Electronics on the nose of a spraying drone need a cover against sun, splashes and knocks. Measure forward from the cover's back edge and up from its middle. Two upright metal ears, 194.8 mm apart over their outer faces, have M3 threads in their sides, 14.7 mm forward, at heights -40.5 and +39.5. The ears reach 20.7 mm forward. Between them a flight controller on soft mounts reaches 27.7 mm forward and from height 1.5 up to height 50; it must swing freely. Below it a 24 GHz radar looks straight ahead through the cover; its face, 104 mm wide and centred, lies between heights -53.5 and -1.5. The units are sealed themselves. 200 covers a year.

The radar must see through it, which rules out metal and carbon fibre. ASA absorbs little of the beam and stands sunlight. At 200 a year, thermoforming over a raised tool costs far less to start than an injection mould.

The cover is an open tray, 202.6 × 141 mm at its edge and 35 mm deep, with a 2 mm skin. The sides draft by 4° so that it comes off the tool, and 8 mm outside edges keep the sheet from thinning at the corners. The front's inner face lies 33 mm forward, which leaves 5.3 mm for the controller to swing.

Four 3.4 mm holes in the sides meet the ears' threads. The skin passes about 0.9 mm outside the ears there, and the screws draw it in. At the ears' front edges the draft leaves 0.47 mm a side, of which a usual ±0.5 mm on the ears' width can take up 0.25 mm. A cover 202 mm wide would leave only 0.17 mm there, and could jam before its holes meet the threads.

The front stays unbroken, but the skin alone would be a poor window for the radar. A 24 GHz wave is about 7.5 mm long in ASA (12.5 mm / √2.8), so 2 mm is close to a quarter wave, the thickness that reflects most: about 22% of the power at each pass, which costs some 12% of the radar's range. So a 1.7 mm ASA sheet, 120 × 58 mm, is solvent-bonded, free of bubbles, inside the formed front over the radar's whole face. That makes 3.7 mm, a half wave, which reflects almost nothing. From 3.5 to 4 mm the loss stays under 2%, so a little thinning in the forming does no harm. Kept below height 0, the sheet leaves the controller its 5.3 mm. The model below shows skin and sheet as one piece.

CAD program (build123d, mm):

```python
"""Front cover."""

import math
from collections import namedtuple
from build123d import *

CLEAR = {3: 3.4, 4: 4.5, 5: 5.5, 6: 6.6}
SKIN = 2
NOSE_W, NOSE_Z, NOSE_BACK, NOSE_DEEP, NOSE_DRAFT, NOSE_EDGE = 202.6, (442, 583), -195.3, 35, 4, 8
NOSE_SCREWS = (472, 552)
NOSE_SCREW_Y = -210
WINDOW_W, WINDOW_Y, WINDOW_T = 120, (-58, 0), 1.7  # sheet bonded inside the front: with the skin it is half a wave thick for the 24 GHz radar
SIDES = (1, -1)
QUADRANTS = [(1, 1), (-1, 1), (-1, -1), (1, -1)]
Bore = namedtuple("Bore", "at along d depth tap tap_depth pitch ream flat", defaults=(0, 0, 0, 0, False))


def drill(holes):
    """Takes the holes out of the part that is being built."""
    tools = []
    for h in holes:
        r, mouth = (h.ream or h.d) / 2, (h.tap or h.ream or h.d) / 2
        steps = [(mouth, 0), (mouth, h.tap_depth), (r, h.tap_depth)] if h.tap else [(r, 0)]
        outline = [(0, 0), *steps, (r, h.depth), (0, h.depth + (0 if h.flat else r / math.tan(math.radians(59))))]
        tools.append(Plane(h.at, z_dir=h.along).location * Solid.revolve(Face(Wire.make_polygon([(x, 0, z) for x, z in outline])), 360, Axis.Z))
    for tool in tools:
        add(tool, mode=Mode.SUBTRACT)


def rounded(points):
    """A polygon of (x, y) or (x, y, corner radius)."""
    face = Face(Wire.make_polygon([p[:2] for p in points]))
    for p in points:
        if len(p) > 2:
            face = face.fillet_2d(p[2], [face.vertices().sort_by_distance((*p[:2], 0))[0]])
    return face if face.normal_at().Z > 0 else -face


NOSE_MID = sum(NOSE_Z) / 2


def nose_body(inset=0):
    """Lies on its back: z is forward, y is up."""
    lean = math.tan(math.radians(NOSE_DRAFT))
    plan = lambda z: Pos(0, 0, z) * rounded([(a * (NOSE_W / 2 - NOSE_EDGE - z * lean), b * ((NOSE_Z[1] - NOSE_Z[0]) / 2 - NOSE_EDGE - z * lean)) for a, b in QUADRANTS])
    with BuildPart() as body:
        loft([plan(-10), plan(NOSE_DEEP - NOSE_EDGE)])
        offset(amount=NOSE_EDGE - inset)
    return body.part


NOSE_HOLES = [Bore((k * NOSE_W / 2, z - NOSE_MID, NOSE_BACK - NOSE_SCREW_Y), (-k, 0, 0), CLEAR[3], 3 * SKIN) for k in SIDES for z in NOSE_SCREWS]

with BuildPart() as cover:
    add(nose_body())
    add(nose_body(SKIN), mode=Mode.SUBTRACT)
    split(bisect_by=Plane.XY)
    with BuildSketch(Plane.XY.offset(NOSE_DEEP - SKIN - WINDOW_T)):
        with Locations((0, sum(WINDOW_Y) / 2)):
            Rectangle(WINDOW_W, WINDOW_Y[1] - WINDOW_Y[0])
    extrude(amount=WINDOW_T + SKIN / 2)  # runs into the skin, so that the two are one solid
    drill(NOSE_HOLES)

result = cover.part
```
